Each power connection of our motor drive needs a metal piece that takes the wire under an M4 screw and leads 12 A into the circuit board. There are nine in a drive, 180,000 a year.

Take the screw's axis on the plastic deck as datum. The piece lies in a bay 9 mm wide, over a square nut sunk flush in the deck. The deck has a slot 6 mm in front of the screw, 3.2 mm wide, and one 6 mm behind it, 5.2 mm wide; both are 2.6 mm long in the wire's direction. The deck is 1.8 mm thick there and open below. The board's face is 7 mm down, the board is 1.6 mm thick, and its solder hole, 3.4 mm across, is 6.6 mm behind the screw.

Bare wires of 1 to 4 mm² or ring lugs DIN 46234 are clamped on top. A wire may be pulled or lifted with 60 N, and the solder joint must not carry that. The air gets to 80 °C.

One piece has to conduct 12 A and also keep a 60 N pull away from its solder joint. It is therefore a bridge with two legs, one for each task.

It is stamped and bent from 1.2 mm brass, which conducts well and bends easily, and tinned for soldering. At 180,000 a year a progressive tool pays.

- **Land:** 8.8 mm square with a 4.2 mm hole. It fills the bay, so it can't turn with the screw, and it covers the nut.
- **Rear leg:** 5 mm wide through the deck, then 3 mm from 3.2 mm above the board. The pin carries 12 / (3 × 1.2) = 3.3 A/mm² and stands 1.9 mm out of the board for solder.
- **Front leg:** 3 mm wide. After insertion its end is spread to 4.8 mm under the deck, 0.8 mm past the slot on each side. A lift of 60 N bears there on 2 × 0.8 × 1.2 = 1.9 mm², 31 MPa; a pull shears the leg with 60 / 3.6 = 17 MPa.

The bends have an inside radius of 1.2 mm, equal to the thickness, so the brass doesn't crack.

CAD program (OpenSCAD, mm):

```openscad
// Terminal. A bridge over its nut. The rear leg is soldered; the front one is staked under the deck, and takes the wire's pull and lift.

$fn = 96;
eps = 0.01;

HOUSING_L = 20;
HOUSING_DECK = 7;
HOUSING_T = 1.8;
TERMINAL_W = 8.8;
TERMINAL_T = 1.2;
TERMINAL_LEG = 6.6;
TERMINAL_NECK = 5;
TERMINAL_PIN = 3;
TERMINAL_TAIL = 3.5;
TERMINAL_SHOULDER = 3.2;  // over the board, which only the narrow pin reaches: at the poles' pitch of 11 the pins stand 8 apart, less their solder pads, with up to 780 V between them
STAKE_W = 4.8;  // the front leg's end, spread under the housing's deck
STAKE_H = 1;
WIRE_CLAMP_HOLE = 4.2;

t = TERMINAL_T;
inner = TERMINAL_LEG - t / 2;
tip = -HOUSING_DECK - TERMINAL_TAIL;
under = -HOUSING_T;
toe = under - STAKE_H;
land = TERMINAL_W / 2;

// A block from bottom to top, its upper corners rounded by r.
module arch(half, bottom, top, r) {
    hull() {
        translate([-half, bottom]) square([2 * half, top - r - bottom]);
        for (s = [-1, 1])
            translate([s * (half - r), top - r]) circle(r);
    }
}

// The side view (Y, Z) of the bent strip.
module section() {
    difference() {
        arch(inner + t, tip, t, 2 * t);
        arch(inner, tip - eps, 0, t);
        // the front leg ends at the toe
        translate([-inner - t - eps, tip - eps])
            square([t + 2 * eps, toe - tip + eps]);
    }
}

module plan() {
    translate([-TERMINAL_PIN / 2, -HOUSING_L]) square([TERMINAL_PIN, HOUSING_L]);
    translate([-land, -land]) square(2 * land);
    translate([-TERMINAL_NECK / 2, 0]) square([TERMINAL_NECK, HOUSING_L]);
}

module terminal() {
    difference() {
        intersection() {
            rotate([90, 0, 90])
                linear_extrude(TERMINAL_W + 2 * eps, center = true) section();
            translate([0, 0, tip - eps])
                linear_extrude(t - tip + 2 * eps) plan();
        }

        // shoulders
        for (s = [-1, 1])
            translate([s * (TERMINAL_W + TERMINAL_PIN) / 2 - TERMINAL_W / 2, TERMINAL_LEG - t, tip - eps])
                cube([TERMINAL_W, 2 * t, TERMINAL_SHOULDER - HOUSING_DECK - tip + eps]);

        translate([0, 0, -eps])
            cylinder(d = WIRE_CLAMP_HOLE, h = t + 2 * eps);
    }

    // stake
    translate([-STAKE_W / 2, -inner - t, toe])
        cube([STAKE_W, t, STAKE_H]);
}

terminal();
```
